This is the right hind leg of a palm-sized toy puppy. It hangs beside the body and swings as the wheel next to it turns. Distances are from the hip axis and from the leg's inner plane.

- Hip: a body boss, 7.2 mm across, reaches 2.2 mm outward past the inner plane. A steel pin through it has its shoulder at 2.35 mm, then a knurled tip of 2.2 by 4.5 mm that must hold the leg.
- Drive: the wheel's axle lies 18.5 mm below the hip and 1.5 mm ahead. Its crank pin, 2.3 mm across on a radius of 4.5 mm, reaches 2.8 mm past the inner plane. It arrives from below at assembly.
- The floor is 26 mm below the hip, and the paw must never touch it.
- The front paw swings back to 17 mm ahead of the hip. Outward there is 15 mm.
- Load: 10 N outward.
- It should look like a puppy's leg, with toes, and show no pin outside.
- 200,000 a year.

The leg needs a sculpted outside and working features inside, so I make it one hollow ABS moulding, open toward the body, with 1 mm walls.

A 4.8 mm socket inside takes the pin's tip in a 2.17 mm hole and stops at the outer wall, so the outside stays whole. Over 3.4 mm of knurl, 10 N is only 0.4 MPa of shear.

Two ribs form a channel 2.5 mm wide that points from hip to axle, and the crank swings the leg asin(4.5/18.6) = 14° each way. The channel closes 0.4 mm above the crank's highest place. At its lowest, the crank pin's edge is 24.2 mm from the hip, which is through the sole. A notch there lets it pass, and also lets it in at assembly.

The whole paw stays within 26 mm of the hip, so it clears the floor at any angle. Shallow grooves mark the toes.

The part in build123d (millimetres):

```python
"""Right hind leg."""

from collections import namedtuple
from functools import cache
from math import atan2, cos, degrees, hypot, pi, radians, sin, sqrt, tan
from build123d import *

Row = namedtuple("Row", "y0 z0 y1 z1 thick full keel toes x0 x1 egg fold", defaults=(2, 0, 0, 0, 0, 0, 0))
RIB = 1
DRAFT = 1
RIB_DRAFT = 0.6
PLAY = 0.1
END_FLOAT = 0.15
BITE = 0.03
LEAD = 0.3
SKIRT = 1  # half bodies begin this far behind their parting, which gives the rim its draft
TO_WALL = 12  # bosses and ribs run on until they meet the wall
WHEEL_R = 7.5
AXLES = {"front": (1.2, WHEEL_R), "hind": (34, WHEEL_R)}
LEG_X = 11.8
CRANK_R, CRANK_D, CRANK_X = 4.5, 2.3, 14.6
PIVOTS = {"front": (3, 19.5), "hind": (35.5, 26)}
LEG_PIN_TIP_D = 2.2
PIVOT_BOSS_X = 14
LEG_SOCKET_D = 4.8
LEG_WALL = 1
LEGS = {"front": [Row(-9.6, -15.7, 9, -17.3, 11, 3.1, toes=0.055, egg=-0.1), Row(-9.7, -14.4, 10, -15.2, 10.8, 3, toes=0.055, egg=-0.1),
                  Row(-8.9, -11, 10.6, -11, 10, 2.9, toes=0.05, egg=-0.1), Row(-4.4, -8.5, 9, -8.5, 8.4, 2.9), Row(-4.4, -5, 9.5, -5, 8.6, 2.7),
                  Row(-5.7, 0, 10.4, 0, 9.3, 2.5), Row(-6.1, 5, 10.1, 5, 9.6, 2.4), Row(-5.2, 8.7, 8, 8, 9.5, 2.3), Row(-4.8, 11.5, 7.4, 10.6, 9.5, 2.3)],
        "hind": [Row(-9.6, -22.4, 9.9, -24, 10.1, 3.2, toes=0.035), Row(-10.1, -20.4, 10.4, -21.6, 9.9, 3.2, toes=0.035),
                 Row(-11.5, -17, 11.1, -17, 9.8, 3, toes=0.03), Row(-6, -14, 11.3, -14, 9, 2.9), Row(-7, -10, 11.8, -10, 9.9, 2.7),
                 Row(-9.5, -4, 12.5, -4, 10, 2.6), Row(-9, 3, 10.3, 3, 10, 2.5), Row(-8.1, 6, 8.2, 6, 11, 2.4), Row(-7.6, 8.2, 8, 8.9, 11, 2.4)]}
LEG_ENDS = {"front": ((2.2, 0.8, 0.8), (7, 0, 0)), "hind": ((2.2, 0.8, 0.8), (8, 0, 0))}
SOLE_DRAFT, TOE_GROOVES = 1.5, (122, 152)  # the grooves: degrees round the paw, from the heel
X = Vector(1, 0, 0)
Z = Vector(0, 0, 1)
FAR = 120


def peg(at, way, d, length, draft=DRAFT):
    """A round boss or hole, d across at its start, that narrows by its draft."""
    plane, end = Plane(origin=at, z_dir=way), d / 2 - length * tan(radians(draft))
    return Solid.make_cone(d / 2, end, length, plane) if draft else Solid.make_cylinder(d / 2, length, plane)


def block(low, high):
    return Solid.make_box(*(Vector(high) - Vector(low)), Plane(low))


def beyond(at, way):
    """All that lies on one side of a plane."""
    return Solid.make_cylinder(FAR, FAR, Plane(origin=at, z_dir=way))


def prism(plane, corners, length, draft=0):
    face = Face(Wire.make_polygon([plane.from_local_coords(c) for c in corners]))
    face = face if face.normal_at().dot(plane.z_dir) * length > 0 else -face
    return Solid.extrude_taper(face, plane.z_dir * length, draft) if draft else Solid.extrude(face, plane.z_dir * length)


def loft_rings(rings, closed=True):
    """A smooth solid through rings of points; open rings are shut by a line. The two end rings are laid flat."""
    wires = []
    for k, ring in enumerate(rings):
        if k in (0, len(rings) - 1):
            middle = sum(ring, Vector()) / len(ring)
            normal = sum(((a - middle).cross(b - middle) for a, b in zip(ring, ring[1:] + ring[:1])), Vector()).normalized()
            ring = [p - normal * (p - middle).dot(normal) for p in ring]
        curve = Edge.make_spline(ring, periodic=closed, parameters=list(range(len(ring) + closed)), tol=1e-7)
        wires.append(Wire([curve] if closed else [curve, Edge.make_line(ring[-1], ring[0])]))
    return Solid.make_loft(wires)


def fair(rows, u, degree=3):
    """The row at u (0 to 1) on the B-spline that has these rows as its control points."""
    spans = len(rows) - degree
    k = min(int(u * spans), spans - 1)
    knot = lambda i: min(max(i - degree, 0), spans) / spans
    points = [list(r) for r in rows[k:k + degree + 1]]
    for level in range(1, degree + 1):
        for j in range(degree, level - 1, -1):
            t = (u - knot(j + k)) / (knot(j + k + 1 + degree - level) - knot(j + k))
            points[j] = [a + (b - a) * t for a, b in zip(points[j - 1], points[j])]
    return Row(*points[-1])


def flow(rows, ends, half=False, inset=0, degree=3, camber=0, rake=0, stations=30, count=24):
    """A loft through the faired rows. ends: (depth, share of width left, share of thickness left) rounds each end.
    half: only the +x side; inset: the wall's inside; camber: more swell outward than inward; rake: draft for a flat first end."""
    middle = lambda r: Vector(r.x0 + r.x1, r.y0 + r.y1, r.z0 + r.z1) / 2

    @cache
    def section(u):
        row, wide, thick = fair(rows, u, degree), 1, 1
        for end, (depth, width_left, thick_left) in zip((rows[0], rows[-1]), ends):
            arc = sqrt(1 - max(1 - (middle(row) - middle(end)).length / depth, 0) ** 2)
            wide, thick = wide * (width_left + (1 - width_left) * arc), thick * (thick_left + (1 - thick_left) * arc)
        return row, middle(row), Vector(row.x1 - row.x0, row.y1 - row.y0, row.z1 - row.z0) * wide / 2, (row.thick + half * SKIRT) * thick

    def spot(u, a):
        row, centre, across, thick = section(u)
        full = row.full + row.keel * sin(a / 2) ** 4
        r = (abs(cos(a)) ** full + abs(sin(a)) ** full) ** (-1 / full)
        r *= 1 - row.toes * sum(2 ** -(((degrees(a) - groove) / 7) ** 2) for groove in TOE_GROOVES)
        c, s = r * cos(a), r * sin(a)
        swell = thick * (s * (1 - row.egg * c) + camber * s * s - row.fold * max(s, 0) ** 6)
        return centre + across * c * (1 - 0.03 * half * s) + X * (swell - half * SKIRT) + Z * swell * rake

    def normal(u, a):
        return (spot(u, a + 0.05) - spot(u, a - 0.05)).cross(spot(u + 2e-5, a) - spot(u - 2e-5, a)).normalized()

    inward = -inset if normal(0.5, pi / 2).X > 0 else inset
    along = [(1 - cos(pi * (k + 0.4) / (stations - 0.2))) / 2 for k in range(stations)]
    around = [pi * k / count for k in range(count + 1)] if half else [2 * pi * k / count - pi / 2 for k in range(count)]
    return loft_rings([[spot(u, a) + normal(u, a) * inward if inset else spot(u, a) for a in around] for u in along], closed=not half)


def slot_angle(leg):
    """The crank's channel in a leg points from its pivot to the axle."""
    return degrees(atan2(AXLES[leg][0] - PIVOTS[leg][0], PIVOTS[leg][1] - AXLES[leg][1]))


@cache
def leg_form(leg, inset=0):
    return flow(LEGS[leg], LEG_ENDS[leg], True, inset=inset, rake=tan(radians(SOLE_DRAFT)), stations=30, count=36)


def leg_channel(leg, more=0):
    """The notch in the sole, and the U of ribs in which the wheel's crank runs."""
    reach = hypot(*(a - p for a, p in zip(AXLES[leg], PIVOTS[leg])))
    top, half = CRANK_R - reach + CRANK_D / 2 + 0.4, CRANK_D / 2 + PLAY + more
    notch = block((-2, -half, -2 * reach), (CRANK_X - LEG_X + 0.4 + more, half, top - 3))
    flank = [(half, top), (half, -2 * reach), (half + RIB, -2 * reach), (half + RIB, top + RIB)]
    ribs = prism(Plane.YZ, flank + [(-y, z) for y, z in flank[::-1]], TO_WALL, -RIB_DRAFT)
    return [shape.rotate(Axis.X, slot_angle(leg)) for shape in (notch, ribs)]


@cache
def left_leg(leg):
    notch, ribs = leg_channel(leg)
    seat = X * (PIVOT_BOSS_X + END_FLOAT - LEG_X)
    socket = peg(seat, X, LEG_SOCKET_D, TO_WALL, -DRAFT).cut(peg(seat, X, LEG_PIN_TIP_D - BITE, TO_WALL, 0))
    with BuildPart() as part:
        add(leg_form(leg))
        add(beyond((0, 0, 0), -X), mode=Mode.SUBTRACT)
        add(leg_form(leg, LEG_WALL).cut(socket, ribs), mode=Mode.SUBTRACT)
        add([notch, peg(seat, X, LEG_PIN_TIP_D + LEAD, LEAD, 45)], mode=Mode.SUBTRACT)
    return part.part


result = mirror(left_leg('hind'), Plane.YZ)
```
